This sheet covers two fan bays side by side and gives the fan modules' latches something to catch. Take x from the middle, y inward from the bays' rear opening.

Side walls, 1 mm thick, have inner faces at x = ±86.1 and slots 12.4 mm long at y = 25, 85 and 145. A divider between the bays sends 12 x 1 mm tabs up at x = 1, y = 40 and 120. The bays are 160 mm deep.

Each module, centred at x = ±43.75, has a sprung tongue 5 mm wide. It slopes up from y = 13.3 to a tip at y = 5.5, 0.9 mm above the roof's underside. Sliding in, the slope must be pressed down; afterwards the tip must hold a 100 N pull.

Keep clear of rivets and tabs within 7 mm of both walls, for 13 mm around y = 55 and 115. We need 16,000 a year.

Everything here can be done in one flat blank, so I use 1 mm galvanised steel, pierced and blanked, with no bends.

The front edge at y = 0 is the cam: it meets the tongue's slope and presses it down. Behind it a window, 10 mm wide from y = 4.7 to 14.5, lets the tongue rise. The tip stands 0.9 mm into the 1 mm sheet, so it catches well without sticking out above. The strip left in front is 4.7 mm wide. As a beam over 10 mm it sees 100 x 10 / 4 / (4.7² / 6) = 68 MPa at the 100 N pull.

Three 12 mm tabs on each side pass through the walls. Two slots, 12.4 x 1.3 mm, take the divider's tabs. Notches 16 mm long and 8 mm deep at y = 55 and 115 clear the rivets and tabs there.

The part in CadQuery (millimetres):

```python
"""Fan roof."""

import cadquery as cq

TM = 1.0
FAN_PITCH = 87.5
FAN_H = 94
FAN_L = 160
CAGE_IN = 86.1
ROOF_Z = FAN_H + 0.6
ROOF_TABS, DIVIDER_TABS, BAY_TABS, SMALL_TAB, SMALL_TAB_L = (25, 85, 145), (40, 120), (55, 115), 12, 2.5
BARB_Y = 5.5
BOTH = (-1, 1)


def plates(points, width, length):
    """Plates of the sheet's thickness, centred on these points."""
    return (
        cq.Workplane("XY", origin=(0, 0, ROOF_Z))
        .pushPoints(points)
        .rect(width, length)
        .extrude(TM)
    )


result = (
    plates([(0, FAN_L / 2)], 2 * CAGE_IN, FAN_L)
    .union(plates([(0, y) for y in ROOF_TABS], 2 * (CAGE_IN + SMALL_TAB_L), SMALL_TAB))
    .cut(plates([(TM, y) for y in DIVIDER_TABS], TM + 0.3, SMALL_TAB + 0.4))
    # room for the rivets and tabs near the walls
    .cut(plates([(s * CAGE_IN, y) for s in BOTH for y in BAY_TABS], 16, SMALL_TAB + 4))
    # seats of the latches
    .cut(plates([(s * FAN_PITCH / 2, BARB_Y + (9 - 0.8) / 2) for s in BOTH], 10, 9 + 0.8))
)
```
